Lab staff open the incubator's inner glass door with one hand, often gloved, by a quarter turn. I'd like you to design the knob.

Datum is the front face of the latch bolt, on the turning axis. The bolt is a 2 mm steel plate with a 12.7 mm hole that has flats 9.2 mm apart, level when the door is latched, and the knob must drive it through this hole. A fixed 5 mm stop pin, 15 mm from the axis, stands through the bolt and ends 4 mm in front of the datum. A shoulder screw comes through the glass from behind. Its 6 mm shoulder ends 1.8 mm behind the datum, and from there an M5 thread runs 9.5 mm forward. A wave washer loads the screw with 40 N.

With the insulated outer door shut, the knob sits in a steel cup about 60 mm wide, whose floor is 29 mm in front of the datum. They must not touch.

Design for a torque of 3 N·m. The knob stays in place through the 180 °C sterilising cycle and is wiped with 70 % ethanol. One per incubator makes 1,500 a year.

The hot cycle picks the material: PPS with 40 % glass keeps about a third of its stiffness at 180 °C, enough for the washer's 40 N, and isn't harmed by ethanol. It is injection-moulded round a threaded M5 insert, because the screw's pull should not rest on plastic threads.

In the mould the insert sits on a threaded pin, whose nose forms the blind bore in front of it. The pin is unscrewed after moulding, so its nose must leave through the insert's thread, which is only about 4.1 mm wide inside. A 5 mm bore couldn't be moulded; this one is 4 mm wide, tapering to 3.6 mm. The screw doesn't fit into so narrow a bore, and would run 1.5 mm past an 8 mm insert. The insert is therefore 10 mm long, and the 9.5 mm screw thread ends inside it.

The knob is 47 mm wide and 26 mm high, 3 mm short of the cup's floor. Two hollows leave a bar across it, 12 mm high and 18 mm wide at its root, for thumb and finger. The bar stands upright when the door is latched.

Behind the bar and hollows the knob is cored out to a 2.5 mm wall, which also leaves room for the stop pin, and its sides lean inward to leave the mould. It doesn't cool evenly: where the central boss runs into the bar's sides, the plastic is about 6.5 mm thick, and the grip may sink a little there.

A central boss ends in a key, 12.5 mm with flats 9 mm apart, that enters the bolt by 1.8 mm. Counted only as a ring of 9 mm outside and 6 mm inside, it takes 3,000 N·mm × 4.5 / 517 mm⁴ = 26 MPa in shear, which this material bears easily.

CAD program (build123d, mm):

```python
"""Knob."""

from build123d import *

KNOB_D = 47
KNOB_KEY = (12.5, 9)
KEY_L = 1.8
KNOB_H = 26
INSERT_D = 6
INSERT_L = 10
WALL = 2.5
UP = (Align.CENTER, Align.CENTER, Align.MIN)
CUT = Mode.SUBTRACT


def rounds(*steps, at=(0, 0), mode=Mode.ADD):
    """Cylinders along z: (diameter, from, to)."""
    for d, z0, z1 in steps:
        with Locations((*at, z0)):
            Cylinder(d / 2, z1 - z0, align=UP, mode=mode)


def outline(points):
    """A polygon; a third number rounds that corner."""
    with BuildSketch() as sketch:
        with BuildLine():
            Polyline(*[p[:2] for p in points], close=True)
        make_face()
        for x, y, r in (p for p in points if len(p) == 3):
            fillet(sketch.vertices().sort_by_distance((x, y, 0))[0], r)
    return sketch.sketch


def double_d(d, flats):
    with BuildSketch() as sketch:
        Circle(d / 2)
        Rectangle(d, flats, mode=Mode.INTERSECT)
    return sketch.sketch


with BuildPart() as part:
    for wall, mode in ((0, Mode.ADD), (WALL, CUT)):
        with BuildPart(mode=mode):
            Cone(KNOB_D / 2 - wall, KNOB_D / 2 - wall - 1.3, KNOB_H - wall, align=UP)
            with BuildSketch(Plane.XZ):  # finger hollows beside the bar
                add(outline([(9 - wall, 14 - wall, 3 + wall), (30, 14 - wall), (30, 30), (6.5 - wall, 30)]))
                mirror(about=Plane.YZ)
            extrude(amount=KNOB_D, both=True, mode=CUT)
    Cone(KNOB_KEY[0] / 2, KNOB_KEY[0] / 2 + 0.3, KNOB_H - 2, align=UP)
    with BuildSketch():  # the boss keys into the bolt
        add(double_d(*KNOB_KEY))
    extrude(amount=-KEY_L)
    rounds((INSERT_D, -KEY_L, INSERT_L - KEY_L), mode=CUT)  # moulded over a knurled M5 insert
    with Locations((0, 0, INSERT_L - KEY_L)):
        Cone(2, 1.8, KNOB_H - WALL - INSERT_L + KEY_L, align=UP, mode=CUT)  # its pin leaves through the insert's thread

result = part.part
```
